- This part closes the side of a small round gearbox. It keeps grease in and fingers out.
- It sits between two end plates. Each has a 37 mm flange and a round spigot, 35.98 mm across at the flange and slightly tapered. The flanges are 22 mm apart.
- Three spacers inside hold the plates together, so no clamping force may pass through this part.
- Inside, the spacers' feet reach 17.5 mm from the axis.
- Outside, a bracket begins 25 mm from the axis.
- It is slipped on along the axis before the front plate.
- It doesn't turn and carries only finger pressure, in dry rooms.
- Quantity: 10,000 a year.

With no load to carry, this can be as thin as handling allows. I part it from slit stainless strip and roll it round. Tube would have to be bought to an odd bore and cut, while strip takes whatever diameter I roll. Stainless steel needs no coating on its cut edges.

The wall is 0.46 mm. Rolled to 37 mm outside it lies flush with the flanges, and the bore of 36.08 mm leaves 0.05 mm all round on the spigots. That also clears the spacers' feet by 0.5 mm.

Its length is 21.7 mm, 0.3 mm less than the gap, so the screws tighten on the spacers and never on the thin edge. The seam stays open by 0.15 mm: the plates keep the ring round, so a weld would add cost and nothing else.

The model, in CadQuery:

```python
"""Sleeve."""

import cadquery as cq

GEARBOX_D, GEARBOX_L = 37, 24
SLEEVE_T, SLEEVE_SEAM, FLANGE_T = 0.46, 0.15, 1
SLEEVE_END_PLAY = 0.3
SLEEVE_L = GEARBOX_L - 2 * FLANGE_T - SLEEVE_END_PLAY

result = (
    cq.Workplane("XY")
    .circle(GEARBOX_D / 2)
    .circle(GEARBOX_D / 2 - SLEEVE_T)
    .extrude(SLEEVE_L)
    .cut(
        cq.Workplane("XY").box(
            GEARBOX_D, SLEEVE_SEAM, SLEEVE_L, centered=(False, True, False)
        )
    )
)
```
